We need a member that carries a drone's payload across its flat body to the front and back walls. Two per aircraft, 80 a year.

Datum: the middle of the member's outer face; x along it, y up, z toward the body's middle.
- Floor and roof plates lie at y = -32 and +32.
- The walls' inner faces are 527.6 mm apart. Each has two 3.1 mm rivet holes at y = ±17, z = 9. The joint is also bonded.
- Three upright 8 mm posts bring the load in at x = -80, 70 and 210, z = 10.6. M4 screws enter them through both plates. Post length will follow your part.
- A foam seal under the roof reaches 2.3 mm in from each wall and hangs up to 3 mm down.

Together the posts bring 383 N at 3 g, at worst all of it at x = 70. Power leads of 6.5 mm and signal cables cross the member along its length, each in a protective sleeve where it crosses.

The load enters at three posts and leaves at two walls, so this is a beam 527.4 mm long, with 0.1 mm for glue at each end. I make it a channel of 1.2 mm 5052-H32 sheet, laser-cut and bent. This alloy takes the 1.5 mm inner bend radius that 6061-T6 tends to crack at.

All four edges fold to the same side. The long flanges are 8 mm wide and grow to 17 mm lugs at the posts, which stand between them. The end flanges are 16 mm wide and take the rivets.

At 3 g the greatest moment is about 47 N m. That is 820 N in each edge strip of 20 mm², or 40 MPa of direct stress. Shear past the windows bends these strips and adds roughly 110 MPa. The sum stays below the alloy's yield of about 190 MPa, so there is room for seven windows 44 mm high for the leads. The corners are notched 10 x 6 mm, which keeps the folds clear of the roof's seal.

CAD program (CadQuery, mm):

```python
"""Shear web. A channel that leads the payload's weight from the rail posts, which stand between its flanges, to the walls, where its ends are riveted and bonded."""

import cadquery as cq

CLEAR = {3: 3.4, 4: 4.5, 5: 5.5, 6: 6.6}
GLUE = 0.2  # on the length, half at each bonded end
HUB_ROOM = 64  # between the plates
SKIN = 1.2
WALL_FLAT = 265
WEB_X, WEB_L = 80, 2 * (WALL_FLAT - SKIN) - GLUE  # shear webs
WEB_WINDOW_H, WEB_WINDOWS = 44, ((0, 90), (112, 56), (174, 36), (226, 36))  # middle and length
WEB_FLANGE, WEB_BEND, WEB_NOTCH = 8, 1.5, (10, 6)  # the folded edges end short of the roof's seal
WEB_LUG, WEB_LUG_ROOT, WEB_LUG_TIP = 17, 48, 24  # the flanges widen to take each rail post between them
WEB_END_FLANGE, RIVET_AT, RIVET_Z = 16, 9, 17  # from a web's outer face and its middle
RIVET_HOLE = 3.1
RAIL_X = 70
RAIL_POSTS = (-80, 70, 210)


def channel(length, width, height, thickness, bend):
    """Sheet bent to a U along x: outside sizes, the back's outer face on the XY plane."""
    outer = (
        cq.Workplane("XY")
        .box(length, width, height, centered=(True, True, False))
        .edges("|X and <Z")
        .fillet(bend + thickness)
    )
    inner = (
        cq.Workplane("XY")
        .box(length, width - 2 * thickness, height - thickness, centered=(True, True, False))
        .edges("|X and <Z")
        .fillet(bend)
        .translate((0, 0, thickness))
    )
    return outer.cut(inner)


WEB_FOLD_L, WEB_END_H, WEB_FOLD = WEB_L - 2 * WEB_NOTCH[0], HUB_ROOM - 2 * WEB_NOTCH[1], WEB_BEND + SKIN


def web_flange():
    """A long flange past its bend, with a lug for each rail post."""
    points = [(-WEB_FOLD_L / 2, WEB_FOLD), (-WEB_FOLD_L / 2, WEB_FLANGE)]
    for x in RAIL_POSTS:
        points += [
            (x - WEB_LUG_ROOT / 2, WEB_FLANGE),
            (x - WEB_LUG_TIP / 2, WEB_LUG),
            (x + WEB_LUG_TIP / 2, WEB_LUG),
            (x + WEB_LUG_ROOT / 2, WEB_FLANGE),
        ]
    points += [(WEB_FOLD_L / 2, WEB_FLANGE), (WEB_FOLD_L / 2, WEB_FOLD)]
    return (
        cq.Workplane("XZ", origin=(0, HUB_ROOM / 2, 0))
        .polyline(points)
        .close()
        .extrude(SKIN)
        .edges("|Y")
        .filter(lambda e: abs(e.Center().x) < WEB_FOLD_L / 2 - 1)
        .fillet(6)
    )


def web_end_flange():
    """An end flange past its bend."""
    return (
        cq.Workplane("XY")
        .box(SKIN, WEB_END_H, WEB_END_FLANGE - WEB_FOLD, centered=(False, True, False))
        .edges("|X and >Z")
        .fillet(3)
        .translate((WEB_L / 2 - SKIN, 0, WEB_FOLD))
    )


web = channel(WEB_FOLD_L, HUB_ROOM, WEB_FOLD + 1, SKIN, WEB_BEND).union(
    channel(WEB_END_H, WEB_L, WEB_FOLD + 1, SKIN, WEB_BEND).rotate((0, 0, 0), (0, 0, 1), 90)
)

for x, length in WEB_WINDOWS:
    web = web.cut(
        cq.Workplane("XY")
        .pushPoints(sorted({(-x, 0), (x, 0)}))
        .rect(length, WEB_WINDOW_H)
        .extrude(SKIN)
        .edges("|Z")
        .fillet(12)
    )

flange, end_flange = web_flange(), web_end_flange()
web = web.union(flange).union(flange.mirror("XZ"))
web = web.union(end_flange).union(end_flange.mirror("YZ"))

post_holes = (
    cq.Workplane("XZ")
    .pushPoints([(x, WEB_X + SKIN / 2 - RAIL_X) for x in RAIL_POSTS])
    .circle(CLEAR[4] / 2)
    .extrude(HUB_ROOM, both=True)
)
rivet_holes = (
    cq.Workplane("YZ")
    .pushPoints([(-RIVET_Z, RIVET_AT), (RIVET_Z, RIVET_AT)])
    .circle(RIVET_HOLE / 2)
    .extrude(WEB_L, both=True)
)

result = web.cut(post_holes).cut(rivet_holes)
```
